Inside a servo, an angle sensor has to follow the output gear without slack, since any play becomes an error in position. The gear has a blind slot in its underside, 4.6 x 2.8 mm with round ends and 2.2 mm deep; the sensor's 2 mm shaft comes up on the same axis and ends in a blade 1 mm thick that stops 0.3 mm short of the slot's end. This part joins the two. It carries only the sensor's light friction, in grease, and must stay in the gear when the gear is lifted off the blade for service; 96,000 a year.

What matters is zero play on two fits, with hardly any load. Moulded acetal suits that: it is springy, it does not mind grease, and one small tool makes it complete.

Outside, the coupler is 4.69 x 2.89 mm, 0.09 mm larger than the gear's slot, so it presses in and stays there. Its upper edge is chamfered 0.15 mm because that end enters first. It is 2.2 mm high and fills the slot.

The opening for the blade is moulded 1.16 mm wide. That clearance alone would let the blade rock by about 5° each way, so four small ribs stand into it and leave 0.92 mm. In the free part the 1 mm blade would crush each by 0.04 mm. The press fit in the gear also pushes the sides in and can close the opening by up to 0.09 mm, so the ribs then leave as little as 0.83 mm and each is crushed by up to 0.085 mm. That takes up the tolerance with more force than 0.04 mm would, but still on the ribs alone, since the opening itself stays at least 1.07 mm wide. The ribs taper over the lowest 0.6 mm, so the blade finds its way in when the gear is lowered.

CAD program (build123d, mm):

```python
"""Sensor coupler."""

from build123d import *

LEAD_IN = 0.15
SEAT_LEAD = 0.3
COUPLER_L, COUPLER_W, COUPLER_H, COUPLER_TIGHT = 4.6, 2.8, 2.2, 0.09
BLADE_PLAY, CRUSH, CRUSH_R, CRUSH_PITCH = 0.16, 0.04, 0.25, 1.2
POT_SHAFT_D = 2
BLADE_T = 1
UP = (Align.CENTER, Align.CENTER, Align.MIN)
DOWN = (Align.CENTER, Align.CENTER, Align.MAX)

# Keys the sensor's blade to the output gear; four crush ribs leave it no play
with BuildPart() as coupler:
    with BuildSketch():
        SlotOverall(COUPLER_L + COUPLER_TIGHT, COUPLER_W + COUPLER_TIGHT)
    extrude(amount=COUPLER_H)
    chamfer(coupler.edges().group_by(Axis.Z)[-1], LEAD_IN)
    Box(POT_SHAFT_D + 0.2, BLADE_T + BLADE_PLAY, COUPLER_H, align=UP, mode=Mode.SUBTRACT)
    with GridLocations(CRUSH_PITCH, BLADE_T + 2 * (CRUSH_R - CRUSH), 2, 2):
        Cone(CRUSH_R / 2, CRUSH_R, 2 * SEAT_LEAD, align=UP)
        with Locations((0, 0, COUPLER_H)):
            Cylinder(CRUSH_R, COUPLER_H - 2 * SEAT_LEAD, align=DOWN)

result = coupler.part
```
